A wheel frame rocks ±4° about two short pins, each fixed in the frame and turning in a greased bronze bush. Depths run inwards from the outer face of a shim on the frame. The frame has an 80 H7 bore down to 29 mm and four M10 threads on a 106 circle. The bush reaches from 33.5 to 93 mm. It has a thrust face at its mouth, a 65 mm recess with an O-ring down to 37.3, and from there a 60 mm bore with a grease groove at 63. One pin carries 47 kN across and up to 15 kN along its axis, among dust and oil. Grease must go in from outside. The yearly number is 192.

The pin is a cantilever, so the root of its journal decides. From there to the middle of the length that bears in the bush is about 30 mm: 47 kN · 30 mm on 60 mm diameter gives 66 MPa. Tempered 42CrMo4 bar has ample reserve and a harder surface than mild steel for running in bronze. It is turned and blackened.

The journal is 59.94 mm, for 0.06 mm of play, and ends 91 mm deep. An 80 mm seat fills the frame's bore and goes on to 33.25 mm. Its shoulder takes the axial force on the bush's thrust face, with 0.25 mm of play.

The load also tips the pin in its seat. A flange 130 mm across and 12 thick, with four M10 screws, holds it; the most loaded screws see about 10 kN from tipping and 4 from the axial force.

Grease enters by an M8 × 1 nipple on the axis, runs down a 7 mm hole and leaves by a 4 mm cross hole at 63 mm, opposite the groove.

CAD program (FreeCAD, mm):

```python
"""Rocker pin. Its shoulder takes the bush's thrust. Grease goes in on the axis, and out to the groove in the bush.
z = 0 lies on the shim's outer face, and depths run along -z."""

import FreeCAD as App
import Part
from FreeCAD import Vector
from math import cos, radians, sin


def ring(d, count, start=0):
    """Places on a bolt circle."""
    return [(d / 2 * cos(radians(start + 360 * i / count)), d / 2 * sin(radians(start + 360 * i / count))) for i in range(count)]


CLEAR = {3: 3.4, 4: 4.5, 5: 5.5, 6: 6.6, 8: 9, 10: 11, 12: 13.5, 16: 17.5}
NIPPLE_THREAD = 8
GREASE_WAY = 7
SLIP, RUN, LEAD = 0.04, 0.06, 1  # off a spigot, off a journal; lead-in chamfer
CARRIER = (270, 260, 100)
PIN_D, PIN_L, PIN_SEAT, PIN_FLANGE, PIN_FLANGE_T, PIN_SCREWS = 60, 91, 80, 130, 12, ring(106, 4, 45)
BUSH_FLANGE_T = 4.5
BUSH_GROOVE = (63, 4, -25)
ROCKER_T = 30
CROSS_IN = 144
SPOT, END_PLAY = 2, 0.5  # depth of the faces that are cut on the welded wheel frame; of the carrier, the block that holds both bushes, between the pins' shoulders
PIN_SHIM = 1  # under each pin's flange; picked from 0.2 to 1.8, so that the end play is 0.3 to 0.7
PIN_FACE = CROSS_IN + ROCKER_T - SPOT + PIN_SHIM
PIN_SEAT_L = PIN_FACE - CARRIER[0] / 2 - BUSH_FLANGE_T - END_PLAY / 2
PIN_GREASE = PIN_SEAT_L + END_PLAY / 2 + BUSH_FLANGE_T - BUSH_GROOVE[2]


def section(*points):
    """Half the section of a round piece about Z, as (radius, z); a third number rounds that corner, or chamfers it if it is negative.
    Such corners are square, and the first and last points are sharp."""
    corners = [Vector(p[0], 0, p[1]) for p in points]
    edges = []
    last = corners[-1]
    for i, corner in enumerate(corners):
        size = points[i][2] if len(points[i]) > 2 else 0
        if size == 0:
            edges.append(Part.LineSegment(last, corner).toShape())
            last = corner
            continue
        start = corner + (corners[i - 1] - corner).normalize() * abs(size)
        end = corner + (corners[i + 1] - corner).normalize() * abs(size)
        edges.append(Part.LineSegment(last, start).toShape())
        if size > 0:
            centre = start + end - corner
            middle = centre + (corner - centre).normalize() * size
            edges.append(Part.Arc(start, middle, end).toShape())
        else:
            edges.append(Part.LineSegment(start, end).toShape())
        last = end
    return Part.Face(Part.Wire(edges))


def rod(d, z0, z1, places=((0, 0),)):
    """Rounds along Z."""
    return [Part.makeCylinder(d / 2, z1 - z0, Vector(x, y, z0)) for x, y in places]


r, seat, flange = (PIN_D - RUN) / 2, (PIN_SEAT - SLIP) / 2, PIN_FLANGE / 2
profile = section((0, -PIN_L), (r, -PIN_L, -2 * LEAD), (r, -PIN_SEAT_L, 1.5), (seat, -PIN_SEAT_L, -LEAD), (seat, 0, 0.8), (flange, 0),
                  (flange, PIN_FLANGE_T, -LEAD), (0, PIN_FLANGE_T))
pin = profile.revolve(Vector(0, 0, 0), Vector(0, 0, 1), 360)

holes = rod(CLEAR[10], 0, PIN_FLANGE_T, PIN_SCREWS)
holes += rod(NIPPLE_THREAD, PIN_FLANGE_T - 10, PIN_FLANGE_T)
holes += rod(GREASE_WAY, -PIN_GREASE - 4, PIN_FLANGE_T)
holes.append(Part.makeCylinder((GREASE_WAY - 3) / 2, r + 1, Vector(0, 0, -PIN_GREASE), Vector(1, 0, 0)))
for hole in holes:
    pin = pin.cut(hole)

result = pin.removeSplitter()
Part.show(result)
```
